Design the shaft that takes the closing spring's torque to the lift crank in our hand-closed breaker.

The datum is the rear face of its bush, a flanged bush of 14 bore and 12 long, flange included. Behind it, the crank is 8 thick with its middle at 36, and will be bored to suit. In front, a loose arbor of 14 bore surrounds the shaft from 12.2 to 58. The spring's wheel drives the shaft through a 5 mm cross pin at 17.2. That pin also passes through the arbor, whose rear end meets the bush and so stops the shaft's rearward travel. The shaft must stop itself going forward.

It turns 60° a stroke. Loads are 11 N m of torque, 0.4 kN of lift at 76 behind the datum, and a blow of up to 4 kN at 42 behind when the crank hits its buffer. 400 a year.

The buffer's blow decides the steel. Taken as a steady load, 4 kN x 42 is 168 N m at the rear of the bush, about 630 MPa on a 14 shaft. Structural steel would bend, so I use 42CrMo4 bar as sold at 30 HRC. It needs no hardening afterwards, but it must be preheated for the weld to the crank.

The shaft is turned to 13.94 for bush and arbor, and is 96 long: 56 in front of the datum and 40 behind, flush with the crank's rear face. A collar 18 wide and 4 long, 0.2 behind the bush's flange, stops it going forward.

The cross hole for the 5 mm pin is the section to watch. The arbor round it shares the bending, but I can't put a safe figure on that, so it has to be proved with repeated buffer strokes.

The part in OpenSCAD (millimetres):

```openscad
// Handle shaft. Its origin is at the lift crank.

$fn = 96;

SHEET = 3;
PLAY = 0.06;
SHELF_FRONT = -268;
SHAFT_D = 14;
CRANK_X = -228;
CRANK_T = 8;
SHAFT_END = -320;
BUSH_L = 12;
BUSH_FLANGE = [22, 1];
END_FLOAT = 0.2;
WHEEL_T = 10;
WHEEL_X = SHELF_FRONT + SHEET + BUSH_FLANGE[1] - BUSH_L - END_FLOAT - WHEEL_T / 2;

// Revolves steps [diameter, from, to], given in rising order, about x; edge chamfers both ends.
module turned(steps, edge) {
    last = steps[len(steps) - 1];
    r0 = steps[0][0] / 2;
    r1 = last[0] / 2;
    a = steps[0][1];
    b = last[2];
    rim = [for (s = steps) for (x = [s[1], s[2]]) [s[0] / 2, x]];

    rotate([0, 90, 0])
        rotate_extrude()
            polygon(concat(
                [[0, a], [r0 - edge, a], [r0, a + edge]],
                [for (i = [1 : len(rim) - 2]) rim[i]],
                [[r1, b - edge], [r1 - edge, b], [0, b]]
            ));
}

collar = SHELF_FRONT + SHEET + BUSH_FLANGE[1] + END_FLOAT - CRANK_X;

difference() {
    turned([
        [SHAFT_D - PLAY, SHAFT_END - CRANK_X, collar],
        [18, collar, collar + 4],
        [SHAFT_D - PLAY, collar + 4, CRANK_T / 2]
    ], edge = 0.6);

    translate([WHEEL_X - CRANK_X, 0, 0])
        cylinder(d = 5, h = 2 * SHAFT_D, center = true);
}
```
